Needed: a plug that closes the blind end of a small air cylinder's barrel. 10,000 a year.

Take the inner face of its retaining circlip (DIN 472, 17 x 1) as the datum and measure into the barrel.

- The seat is 17 mm across and ends at a step 5.0 mm in. Beyond it the bore is 16.6 mm.
- It seals with a 14.5 x 1.5 O-ring, at up to 1.2 MPa in test.
- Air enters through a 2.5 mm side hole centred at 6.5 mm, which must stay open.
- The piston carries a rubber buffer, 14.5 mm across with a 9.7 mm hole. It is 6.3 mm in when the cylinder's own elastic stop is first met, and must not reach the cover before that. If the stop is removed, the cover must catch it, with up to 650 N.

Proof pressure pushes the cover onto its circlip with 227 mm² × 1.2 = 272 N, which a solid aluminium disc carries easily. It is turned from 6061-T6 bar and anodised.

The disc is 16.9 mm across and 4.8 mm long. That leaves 0.2 mm to the step, so the circlip can always be fitted. The O-ring groove is 14.6 mm across and 2 mm wide, which squeezes the cord by 20 %.

A boss 15.5 mm across and 1 mm high points into the barrel. Against the circlip its face lies 5.8 mm in, 0.5 mm short of the buffer when the stop is met. So the stop always takes the first of the blow, and the whole buffer finds a flat face if the stop is missing. The boss overlaps only the edge of the air hole, and the gap around it stays open.

The part in build123d (millimetres):

```python
"""Rear cover. Shoulder on z = 0; the boss points into the barrel."""

from build123d import *

LEAD = 0.3  # lead-in chamfers
SEAT_D = 17
COVER_PLAY = 0.1
REAR_L, REAR_RING_AT = 4.8, 1
BOSS_D, BOSS_L = 15.5, 1  # of the rear cover; it stands 0.5 behind the piston's buffer
RING_GROOVE_D = 14.6
RING_GROOVE_W = 2


def half_section(*corners):
    """The face to revolve about Z, through (diameter, z) corners."""
    with BuildSketch(Plane.XZ) as half:
        with BuildLine():
            Polyline(*[(d / 2, z) for d, z in corners], close=True)
        make_face()
    return half.sketch


def circles(builder, *places):
    """The round edges of a turned piece at these (diameter, z)."""
    return [e for e in builder.edges().filter_by(GeomType.CIRCLE) if any(abs(2 * e.radius - d) + abs(e.arc_center.Z - z) < 1e-4 for d, z in places)]


d, ring_end = SEAT_D - COVER_PLAY, REAR_RING_AT + RING_GROOVE_W
with BuildPart() as cover:
    revolve(half_section((0, -BOSS_L), (BOSS_D, -BOSS_L), (BOSS_D, 0), (d, 0), (d, REAR_RING_AT), (RING_GROOVE_D, REAR_RING_AT), (RING_GROOVE_D, ring_end),
                         (d, ring_end), (d, REAR_L), (0, REAR_L)), Axis.Z)
    chamfer(circles(cover, (BOSS_D, -BOSS_L)), LEAD)

result = cover.part
```
